We need the upper plate of a mobile robot's base frame. Take the plate's centre as datum, x left, y rear.

It lies on pillars (M6) at (±160, ±145) and on guide rods at (±125, ±45), with spigots 8.48 × 2.5 long and M6 ends; springs round the rods push up with 150 N each. Four posts on top carry 24 kg: M6 at (±94.5, ±105) and (±140.5, ±105), with a 19 mm passage at (±117.5, ±105).

A lidar with tapped feet stands at (±22, -155 ±22), M3. Other units hold by M3 screws that have no nuts: (±150, 0 and ±175), (±222.1, ±10), (±30, -194), (±17, -219), (±22, 0), (±59.9, -220.5), (±75.4, -216.6), (-65, 196), (-31, 196).

A 19 mm button hangs through (0, 190). Cables rise near (30, -90) and (50, 60). The covers leave 484 mm square. Yearly need: 800.

Many small units hang on this plate, and most of their screws have no nut. That asks for a sheet that holds a thread: 3 mm of S235 gives M3 six full turns. Laser cutting makes all the openings in one go, but two kinds need a second step. The M3 holes are cut at 2.5 mm and tapped. The four rod seats are cut at 8.3 mm, reamed to 8.5 H7 and countersunk, since the spigots have only 0.02 mm of play in them, which a laser cut can't hold.

The 2.5 mm spigots also end inside 3 mm. They sit in 8.5 mm holes with a 0.3 mm lead-in underneath, which help the plate down over four rods at once. Pillars and posts get 6.6 mm clearance holes for M6, and the lidar 3.4 mm holes, since its own feet are tapped.

Two windows of 120 × 56 in the middle let the cables rise. The button's hole is 34 mm, so the button drops through with its wiring on. There is a further opening of 46 × 190 on each side.

The outline is 468 mm wide and stays 8 mm inside the covers.

CAD program (build123d, mm):

```python
"""Top plate."""

import math
from build123d import *

BASE = (250, 130, 900)
SIDE_SCREW_Y = (-10, 10)
DECK_SCREWS = [(x, y) for x in (-150, 150) for y in (-175, 0, 175)]  # into standoffs
FLOOR_Z = 62
FLOOR_T = 4
PILLAR_L = 200
TOP_T = 3
FLOOR_TOP = FLOOR_Z + FLOOR_T
TOP_Z = FLOOR_TOP + PILLAR_L
ROD_SEAT = 8.5
LEAD_IN = 0.3
PILLARS = [(x, y) for x in (-160, 160) for y in (-145, 145)]
POST_SCREW = 23
POSTS = [(x, y) for x in (-117.5, 117.5) for y in (-105, 105)]  # two behind the two in front
GROMMET_HOLE = 19
POST_SCREWS = [(x + dx, y) for x, y in POSTS for dx in (-POST_SCREW, POST_SCREW)]
FAR_AIM = (64, 204, 18, 14)  # brackets of two floor sensors under the plate's front edge: x and y of the corner, degrees down, degrees outward
NEAR_AIM = (183, 116, 30, 20)  # the same for four sensors on the floor plate below; they need no hole in this plate
FLOOR_SENSOR_X = (-8, 8)
LIDAR_Y = -155
LIDAR_SCREWS = [(x, LIDAR_Y + y) for x in (-22, 22) for y in (-22, 22)]
CAMERA_Y = -212
CAMERA_FOOT_X = (-30, 30)
SENSOR_FOOT = 15
COVER_BRACKET_X = 246.1
COVER_FOOT = 24
CAMERA_FOOT_Y = CAMERA_Y + 18
RANGE_Y, RANGE_SCREW_X, IMU_SCREW_X = -219, (-17, 17), (-22, 22)
BUTTON_Y = 190
LIGHT_SOCKET_AT = (-48, 196)
ROD_X = 125
ROD_Y = 45
RODS = [(s * ROD_X, s * y) for s in (1, -1) for y in (-ROD_Y, ROD_Y)]
CLEAR = {3: 3.4, 4: 4.5, 5: 5.5, 6: 6.6}


def plan(outline, inset=0, z=0):
    """A rounded square with bulged sides, set in from its outline."""
    half, corner, side = (size - inset for size in outline)
    back = side - half
    centre = (math.sqrt(2 * (side - corner) ** 2 - back ** 2) - back) / 2
    a = centre * side / (side - corner)
    b = math.sqrt(side ** 2 - a ** 2) - back
    with BuildSketch(Plane.XY.offset(z)) as sketch:
        with BuildLine():
            for turn in range(0, 360, 90):
                start, knee, end = (Vector(p).rotate(Axis.Z, turn) for p in ((b, -a), (b, a), (a, b)))
                RadiusArc(start, knee, -side)
                RadiusArc(knee, end, -corner)
        make_face()
    return sketch.sketch


def holes(*sets):
    """A sketch of round holes from sets of (diameter, centres)."""
    with BuildSketch() as sketch:
        for d, centres in sets:
            with Locations(*centres):
                Circle(d / 2)
    return sketch.sketch


def shifted(points, *origins):
    return [(x + ox, y + oy) for ox, oy in origins for x, y in points]


def row(xs, y=0):
    return [(x, y) for x in xs]


COVER_FEET = [(s * (COVER_BRACKET_X - COVER_FOOT), y) for s in (1, -1) for y in SIDE_SCREW_Y]
FAR_BRACKETS = [Pos(s * FAR_AIM[0], -FAR_AIM[1], TOP_Z) * Rot(0, 0, 180 + s * FAR_AIM[3]) for s in (1, -1)]
NEAR_BRACKETS = [Pos(s * NEAR_AIM[0], end * NEAR_AIM[1], FLOOR_TOP) * Rot(0, 0, 90 + end * (90 - s * NEAR_AIM[3])) * Rot(0, 180, 0) for s in (1, -1) for end in (1, -1)]
FAR_FEET, NEAR_FEET = ([tuple((place * Pos(x, SENSOR_FOOT)).position)[:2] for place in places for x in FLOOR_SENSOR_X] for places in (FAR_BRACKETS, NEAR_BRACKETS))
LIGHT_SOCKET_FEET = shifted(row(RANGE_SCREW_X), LIGHT_SOCKET_AT)
TOP_THREADS = DECK_SCREWS + COVER_FEET + row(CAMERA_FOOT_X, CAMERA_FOOT_Y) + row(RANGE_SCREW_X, RANGE_Y) + row(IMU_SCREW_X) + FAR_FEET + LIGHT_SOCKET_FEET

with BuildPart() as plate:
    with BuildSketch():
        add(plan(BASE, 16))
        add(holes((CLEAR[6], PILLARS + POST_SCREWS), (CLEAR[3], LIDAR_SCREWS), (3, TOP_THREADS), (34, [(0, BUTTON_Y)]), (GROMMET_HOLE, POSTS)), mode=Mode.SUBTRACT)
        with Locations((0, -85), (0, 55)):
            RectangleRounded(120, 56, 12, mode=Mode.SUBTRACT)  # cable windows
        with Locations((-185, 0), (185, 0)):
            RectangleRounded(46, 190, 15, mode=Mode.SUBTRACT)
    extrude(amount=TOP_T)
    with Locations(*[Location((x, y), (180, 0, 0)) for x, y in RODS]):
        CounterSinkHole(ROD_SEAT / 2, ROD_SEAT / 2 + LEAD_IN, counter_sink_angle=90)

result = plate.part
```
